A spraying drone's 10 litre plastic tank hangs between two rails on two bands. Design the lower half of a band, which carries the weight. The datum is the tank's underside, on its middle plane.

1. The tank has a groove for it, with a floor 27 mm wide. Across the groove's floor the tank is 214 mm wide, its bottom is at height 3 and its lower corners have 55 mm radius.
2. A rubber lining, 2 mm thick and pressed to 1.5 mm, lies between band and tank.
3. Each end bolts up with one M5 under a rail flange, 124 mm from the middle. The upper half's end, 1.5 mm thick, lies in between, and its underside is at height 98.5.
4. Load: 60 N down at each end.
5. Nothing may hang more than 5 mm below the tank.
6. Spray, fertiliser and daily washing. 40 a year.

The pull itself is small: 60 N in a strip of 25 x 1.5 mm is under 2 MPa. The flange decides the thickness. From the washer's edge to the middle of the upright part there are 10 mm, so 60 N x 10 mm / 9.4 mm³ = 64 MPa, about a third of what 5052-H32 takes before it yields.

The strip is 25 mm wide and so sits in the 27 mm groove, which stops it walking along the tank. Its two large bends have 56.5 mm inside radius, the tank's 55 plus the pressed rubber, so the load spreads over the whole corner. Its outside ends up level with the tank's, and nothing hangs below.

The ends fold outward to flanges with one 5.5 mm hole each. The blank is laser-cut, folded at the ends and rolled at the corners, then powder coated against fertiliser. It needs no tooling.

CAD program (build123d, mm):

```python
"""Tank sling."""

from build123d import *

CLEAR = {3: 3.4, 4: 4.5, 5: 5.5}  # clearance holes, by screw size
STRIP = 1.5
BEND_R = 2
SIDE_X = 112
SIDE_Z = 160
SIDE_FLANGE = 22
TANK_Z = 60
TANK_W = 220
TANK_R = 58
STRAP_W = 25
STRAP_BOLT_X, STRAP_SPLIT = SIDE_X + 12, SIDE_Z - STRIP


def folded_section(plane, points, t, radii=None):
    """Sheet of thickness t along a centre line, with these inside radii at its corners."""
    with BuildSketch(plane) as sketch:
        with BuildLine():
            FilletPolyline(*points, radius=[r + t / 2 for r in radii or [BEND_R] * (len(points) - 2)])
        trace(line_width=t)
    return sketch.sketch


depth = STRAP_SPLIT - TANK_Z

x, reach = TANK_W / 2 - STRIP / 2, SIDE_X + SIDE_FLANGE
points = [(-reach, depth - STRIP / 2), (-x, depth - STRIP / 2), (-x, STRIP / 2), (x, STRIP / 2), (x, depth - STRIP / 2), (reach, depth - STRIP / 2)]
with BuildPart() as band:
    extrude(folded_section(Plane.XZ, points, STRIP, [BEND_R, TANK_R - STRIP, TANK_R - STRIP, BEND_R]), STRAP_W / 2, both=True)
    with GridLocations(2 * STRAP_BOLT_X, 0, 2, 1):
        Hole(CLEAR[5] / 2)

result = band.part
```
